This is the moving plunger of a smooth keyboard switch: 4.0 mm of travel, 50 million presses, 20 million pieces a year. Heights are from the pin tips at rest, y to the rear.

Above, a keycap needs a 4.0 mm cross ending at z 18.2, arms 1.3 (left-right) and 1.1 mm thick. The cover's opening is 7.25 × 5.65 mm at z 10.85 and narrows upward by 0.6 degrees a side; its roof spans z 13.3 to 14.3. Below, two facing channels, 8.7 mm across and 2.4 wide, end on a floor at z 4.3. A spring, 4.0 mm outside and 8.9 long at rest, stands on that floor around a tube with a 2.05 mm bore, open at z 8.5 and closed at 1.1.

Two sprung followers, radius 0.45, centred at y 4.01, z 10.87 and x ±3.1, press forward with 0.3 N together. Hold them back at rest and let them advance 0.60 mm by 2.2 mm of travel. A plate 3.6 mm wide stands between them, front face at y 3.05.

Loads: 60 N press, 20 N pull on the cross.

This piece slides for 50 million presses, so the material is acetal, injection moulded.

- **Body:** a 7.1 × 5.5 mm block leaves 0.075 mm a side in the cover.
- **Stops:** rails 8.5 mm across run from z 13.3, under the roof, to z 8.3, which is 4.0 mm above the floor. Their feet taper by 15 degrees to find the channels, and still land at 60 / (2 × 0.86 × 1.61) = 22 MPa.
- **Followers:** two legs carry a straight slope. 0.60 mm in 2.2 mm asks for 15 degrees. The legs stand either side of the fixed plate, and a lead-in below their crests pushes the followers back at assembly.
- **Spring:** a 4.2 mm seat ends at z 13.2, with a flared mouth.
- **Pole:** 1.86 mm across just above its bevelled tip, it runs in the tube's bore and limits rocking. At full travel it stops 0.3 mm short of the bore's end.

Slopes and rails open along the pull, so two mould plates suffice. The parting steps around the running faces.

CAD program (FreeCAD, mm):

```python
"""Stem."""

from math import cos, radians, sin, tan

import FreeCAD as App
import Part
from FreeCAD import Vector

DRAFT = 0.6
LEAD, LEAD_ANGLE = 0.25, 25  # lead-ins that find each other as the cover is closed
STROKE = 4.0
FLOOR_Z = 4.3
CEILING_Z = 13.3
ROOF_Z = 14.3
STEM_W, STEM_D, STEM_R, STEM_Z, STEM_LEAD = 7.1, 5.5, 0.3, 10.85, 0.2
CROSS, CROSS_H, CROSS_X_ARM, CROSS_Y_ARM = 4.0, 3.9, 1.3, 1.1  # standard keycap cross
SKIRT_T, SKIRT_Z = 0.85, 9.4
RAIL_SPAN, RAIL_W, RAIL_T, RAIL_Z, RAIL_TAPER = 8.5, 2.2, 1.45, FLOOR_Z + STROKE, 15
POLE_D, POLE_Z, POLE_LEAD = 1.86, 5.4, 0.35
SEAT_D, SEAT_Z = 4.2, 13.2
CAM_LEAD, CREST_Z, CAM_TOP_Z = 0.7, 10.4, 13.2
CAM_ANGLE = 15  # the followers' push down this slope offsets their drag, so the key force rises evenly
LEAF_T = 0.15
BEND_R = 0.3
FOLD_Z = 4.5
ARM_Y = 4.15
ARM_LEAN = 3
KINK_S = 5.2
FINGER_ANGLE = 40
FINGER_RISE = 1.5


def on_arm(s, out=0):
    """y and z of a point s along the sprung arm that carries the followers, and out in front of it."""
    a = radians(ARM_LEAN)
    return ARM_Y + s * sin(a) - out * cos(a), FOLD_Z + s * cos(a) + out * sin(a)


FOLD_R, KNEE_R = BEND_R + LEAF_T / 2, BEND_R + LEAF_T
KNEE_S, KNEE_OUT = KINK_S + FINGER_RISE * cos(radians(FINGER_ANGLE)), FINGER_RISE * sin(radians(FINGER_ANGLE))
KNEE_Y, KNEE_Z = on_arm(KNEE_S, KNEE_OUT - FOLD_R / cos(radians(FINGER_ANGLE)))


def lean(height):
    """What a drafted face gains over a height."""
    return height * tan(radians(DRAFT))


def on_cam(z):
    """y and z of a point on the straight cam, which touches the followers at rest."""
    a = radians(CAM_ANGLE)
    return KNEE_Y - KNEE_R / cos(a) + (KNEE_Z - z) * tan(a), z


def rounded(width, depth, radius, z):
    x, y = width / 2 - radius, depth / 2 - radius
    arcs = [
        Part.makeCircle(radius, Vector(cx, cy, z), Vector(0, 0, 1), 90 * i, 90 * (i + 1))
        for i, (cx, cy) in enumerate(((x, y), (-x, y), (-x, -y), (x, -y)))
    ]
    edges = []
    for arc, following in zip(arcs, arcs[1:] + arcs[:1]):
        edges += [arc, Part.makeLine(arc.Vertexes[-1].Point, following.Vertexes[0].Point)]
    return Part.Wire(edges)


def rounded_loft(width, depth, sections):
    wires = [rounded(width + grow, depth + grow, STEM_R + grow / 2, z) for z, grow in sections]
    return Part.makeLoft(wires, True, True)


def rectangle(x, width, depth, z):
    w, d = width / 2, depth / 2
    corners = ((x - w, -d), (x + w, -d), (x + w, d), (x - w, d), (x - w, -d))
    return Part.makePolygon([Vector(cx, cy, z) for cx, cy in corners])


# Block, with a lead-in that finds the cover's opening on the way up
block = rounded_loft(
    STEM_W,
    STEM_D,
    (
        (STEM_Z, 0),
        (ROOF_Z - STEM_LEAD, -2 * lean(ROOF_Z - STEM_LEAD - STEM_Z)),
        (ROOF_Z, -2 * (lean(ROOF_Z - STEM_Z) + STEM_LEAD)),
    ),
)

# Keycap cross, at its nominal size half way up, with a lead-in
top, slim = ROOF_Z + CROSS_H, lean(CROSS_H - STEM_LEAD)
cross = [
    rounded_loft(width, depth, ((ROOF_Z, slim), (top - STEM_LEAD, -slim), (top, -2 * STEM_LEAD)))
    for width, depth in ((CROSS, CROSS_X_ARM), (CROSS_Y_ARM, CROSS))
]

# Side skirts; the rails widen upward like their channels, and have tapered feet
skirts = Part.Face(rounded(STEM_W, STEM_D, STEM_R, SKIRT_Z)).extrude(Vector(0, 0, STEM_Z - SKIRT_Z))
gap = STEM_W - 2 * SKIRT_T
skirts = skirts.cut(Part.makeBox(gap, 2 * STEM_D, STEM_Z - SKIRT_Z, Vector(-gap / 2, -STEM_D, SKIRT_Z)))
foot = -2 * (SKIRT_Z - RAIL_Z) * tan(radians(RAIL_TAPER))
head = 2 * lean(CEILING_Z - SKIRT_Z)
rail = Part.makeLoft(
    [
        rectangle((RAIL_SPAN - RAIL_T) / 2, RAIL_T + grow, RAIL_W + grow, z)
        for z, grow in ((RAIL_Z, foot), (SKIRT_Z, 0), (CEILING_Z, head))
    ],
    True,
    True,
)
rails = [rail, rail.mirror(Vector(0, 0, 0), Vector(1, 0, 0))]

# Cam legs: a lead-in up to the crest, then one straight slope
root, crest = STEM_D / 2 - STEM_R, on_cam(CREST_Z)
profile = [
    (root, SKIRT_Z),
    (crest[0] - CAM_LEAD, SKIRT_Z),
    crest,
    on_cam(CAM_TOP_Z),
    (root, CAM_TOP_Z),
    (root, SKIRT_Z),
]
legs = []
for x in (STEM_W / 2 - SKIRT_T, -STEM_W / 2):
    outline = Part.makePolygon([Vector(x, y, z) for y, z in profile])
    legs.append(Part.Face(outline).extrude(Vector(SKIRT_T, 0, 0)))

stem = block.multiFuse(cross + [skirts] + rails + legs)

# Spring seat with a flared mouth, and pole
seat = Part.makeCone(SEAT_D / 2 + lean(SEAT_Z - STEM_Z), SEAT_D / 2, SEAT_Z - STEM_Z, Vector(0, 0, STEM_Z))
mouth_r = SEAT_D / 2 + LEAD
mouth = Part.makeCone(mouth_r, mouth_r - 3 * LEAD * tan(radians(LEAD_ANGLE)), 3 * LEAD, Vector(0, 0, STEM_Z))
pole_r = POLE_D / 2 + lean(POLE_LEAD)
tip = Part.makeCone(POLE_D / 2 - POLE_LEAD, pole_r, POLE_LEAD, Vector(0, 0, POLE_Z))
pole = Part.makeCone(
    pole_r,
    POLE_D / 2 + lean(SEAT_Z - POLE_Z),
    SEAT_Z - POLE_Z - POLE_LEAD,
    Vector(0, 0, POLE_Z + POLE_LEAD),
)
stem = stem.cut(seat).cut(mouth).multiFuse([pole, tip])

result = stem.removeSplitter()
Part.show(result)
```
